Cables have to cross over a drive wheel that pokes up through a deck, and need a bridge to lie on.

Measure from the deck's top, above the axle. The wheel is 200 in diameter and 50 wide, with its axle 84 below the deck, and can rise 10 mm from there. The notch round it in the deck is 184 long. The deck has M4 threads 112 either side of the axle along the vehicle, on a line 6 inboard of the wheel's middle. A rotating skirt passes 74 above the deck, and the cables, stacked up to 15 mm high, must stay at least 12 below it. They have to be tied down.

The load is a few kilograms of cable, shaken by floor joints. There are two wheels per vehicle, so 600 a year.

At its highest the tyre stands 100 − 84 + 10 = 26 mm above the deck. The bridge's underside is at 30, which leaves 4 mm, and its top at 32. Cables 15 mm high then end at 47, 27 below the skirt.

It is a strip of DC01, 2 thick and 52 wide, laser cut with four square bends and zinc plated. The legs' inner faces are 96 from the axle, so they stand on solid deck 4 mm beyond the notch. Feet run out to 122 and take one M4 screw each. Centred on the threads, the strip reaches 7 past the tyre on the inboard side and leaves the tyre's outer 5 mm bare, so the cables must be held on it.

Two pairs of slots, 6 × 3, are cut through the top near its edges, 48 either side of the axle. A tie passes down one and up the other, so the bundle can't slide off sideways onto the tyre.

The model, in FreeCAD:

```python
"""Wheel guard. Keeps the cables off the wheel; it lies along its own x."""

import math
import FreeCAD as App
import Part
from FreeCAD import Vector

GUARD_X, GUARD_W, GUARD_HALF, GUARD_H, GUARD_FOOT, GUARD_T = 244, 52, 96, 32, 26, 2
CLEAR = {3: 3.4, 4: 4.5, 5: 5.5, 6: 6.6, 8: 9}  # clearance holes


def cos(angle):
    return math.cos(math.radians(angle))


def grid(dx, dy, centre=(0, 0)):
    """The corners of a rectangle; two points if one side is 0."""
    return list(dict.fromkeys((centre[0] + i * dx / 2, centre[1] + j * dy / 2) for j in (-1, 1) for i in (1, -1)))


SIDES = (1, -1)
GUARD_HOLES = [p for s in SIDES for p in grid(0, 2 * GUARD_HALF + GUARD_FOOT + 6, (s * GUARD_X, 0))]


def block(length, width, start, end, points=((0, 0),)):
    return [Part.makeBox(length, width, abs(end - start), Vector(x - length / 2, y - width / 2, min(start, end)))
            for x, y in points]


def holes(d, points=((0, 0),)):
    return [Part.makeCylinder(d / 2, GUARD_H + 2, Vector(x, y, -1)) for x, y in points]


def folded(t, radius, *corners):
    """The section of a sheet with square bends, in the XZ plane, from the corners of its middle line."""
    points = [Vector(x, 0, z) for x, z in corners]
    legs = [(b - a).normalize() for a, b in zip(points, points[1:])]
    across = [Vector(-leg.z, 0, leg.x) * (t / 2) for leg in legs]
    shifts = [across[0], *[a + b for a, b in zip(across, across[1:])], across[-1]]
    sides = []
    for side in SIDES:
        edges = []
        start = points[0] + shifts[0] * side
        for k in range(1, len(legs)):
            turn = -legs[k - 1].cross(legs[k]).y
            corner, r = points[k] + shifts[k] * side, radius + t * (turn * side < 0)
            bend = corner - legs[k - 1] * r
            middle = corner + (legs[k] - legs[k - 1]) * (r * (1 - cos(45)))
            edges.append(Part.LineSegment(start, bend).toShape())
            start = corner + legs[k] * r
            edges.append(Part.Arc(bend, middle, start).toShape())
        edges.append(Part.LineSegment(start, points[-1] + shifts[-1] * side).toShape())
        sides.append(edges)
    ends = [Part.LineSegment(points[k] + shifts[k], points[k] - shifts[k]).toShape() for k in (0, -1)]
    return Part.Face(Part.Wire([ends[0], *sides[0], ends[1], *reversed(sides[1])]))


t, leg, foot, top = GUARD_T, GUARD_HALF + GUARD_T / 2, GUARD_HALF + GUARD_FOOT, GUARD_H - GUARD_T / 2
section = folded(t, t, (-foot, t / 2), (-leg, t / 2), (-leg, top), (leg, top), (leg, t / 2), (foot, t / 2))
guard = section.translated(Vector(0, -GUARD_W / 2, 0)).extrude(Vector(0, GUARD_W, 0))
guard = guard.cut(holes(CLEAR[4], [(y, 0) for _, y in GUARD_HOLES[:2]]))
guard = guard.cut(block(6, 3, 0, GUARD_H, grid(GUARD_HALF, GUARD_W - 10)))  # for cable ties

result = guard
Part.show(result)
```
